- The outermost disc of a robot joint's output, and the face a customer's link is bolted against.
- Datum: the flange behind it, Ø33, front face z = 0.
- In that face, on Ø25: three hardened Ø3 pins at 30°, 150° and 270°, standing 1.5 proud with 0.3 chamfers, and three sunk screw heads at 90°, 210° and 330° that must be covered.
- Six M4 link screws on Ø17, from 0° in 60° steps, pass through to threads further back.
- The link needs a flat face, broken only by its own six holes.
- Load: 60 N m at peak, passed from the link to the pins.
- Indoor, handled at every mounting. 2,000 per year.

The pins set both material and thickness. At 60 N m each carries 60 / (3 x 0.0125) = 1.6 kN on 1.2 mm of full diameter, so the pressure is 1,600 / (3 x 1.2) = 444 MPa. That is under the yield of 7075-T6, about 500 MPa, and well over that of 6061.

The disc is Ø33 like its flange, and 2.5 thick. Its pin holes are blind from the back: reamed Ø2.99 to 1.5, and before that milled Ø2.7 to 2.0 with a flat-bottomed cutter, since a drill's point is 0.8 long and would break through the link's face. Half a millimetre closes them at the front and keeps the link's face plain.

I part it from turned bar, face both sides and drill six Ø4.2 holes for the M4 screws. After anodising, the pin holes are reamed through the flange's own holes, so all three pins share the load.

The part in CadQuery (millimetres):

```python
"""Flange plate. Here z = 0 is the link's face and +z runs toward the flange, whose front face meets the plate's back at z = 2.5."""

import cadquery as cq

EDGE, SEAM, BREAK = 0.3, 0.2, 0.1  # chamfers: lead-ins and free edges; seams and narrow rims; the mouths of holes
CLEAR = {2: 2.2, 2.5: 2.7, 3: 3.2, 4: 4.2}
FLANGE_D = 33
PLATE_T = 2.5
OUTPUT_PCD, OUTPUT_HOLES = 17, 6
CLAMP_PCD = 25
CLAMP_COUNT = 3
HUB_DOWEL_D = 3
HUB_DOWEL_TURN = 30
HUB_DOWEL_DRILL = 2.7
PLATE_DOWEL_IN = 1.5
HUB_DOWEL_GRIP = 0.01  # the holes are so much under the pins' 3 mm, for a light press
HUB_DOWEL_TIGHT = HUB_DOWEL_D - HUB_DOWEL_GRIP
PLATE_DRILL_L = 2


plate = (
    cq.Workplane("XY")
    .circle(FLANGE_D / 2)
    .extrude(PLATE_T)
    .faces("<Z").edges().chamfer(EDGE)
    .faces(">Z").edges().chamfer(SEAM)
)
plate = (
    plate.faces(">Z").workplane(origin=(0, 0, PLATE_T))
    .polarArray(OUTPUT_PCD / 2, 0, 360, OUTPUT_HOLES)
    .hole(CLEAR[4])
)
plate = plate.faces("<Z").edges(cq.selectors.RadiusNthSelector(0)).chamfer(BREAK)
plate = (
    plate.faces(">Z").workplane(origin=(0, 0, PLATE_T))  # blind, from the back
    .polarArray(CLAMP_PCD / 2, HUB_DOWEL_TURN, 360, CLAMP_COUNT)
    .hole(HUB_DOWEL_TIGHT, PLATE_DOWEL_IN)
    .polarArray(CLAMP_PCD / 2, HUB_DOWEL_TURN, 360, CLAMP_COUNT)
    .hole(HUB_DOWEL_DRILL, PLATE_DRILL_L)
)

result = plate
```
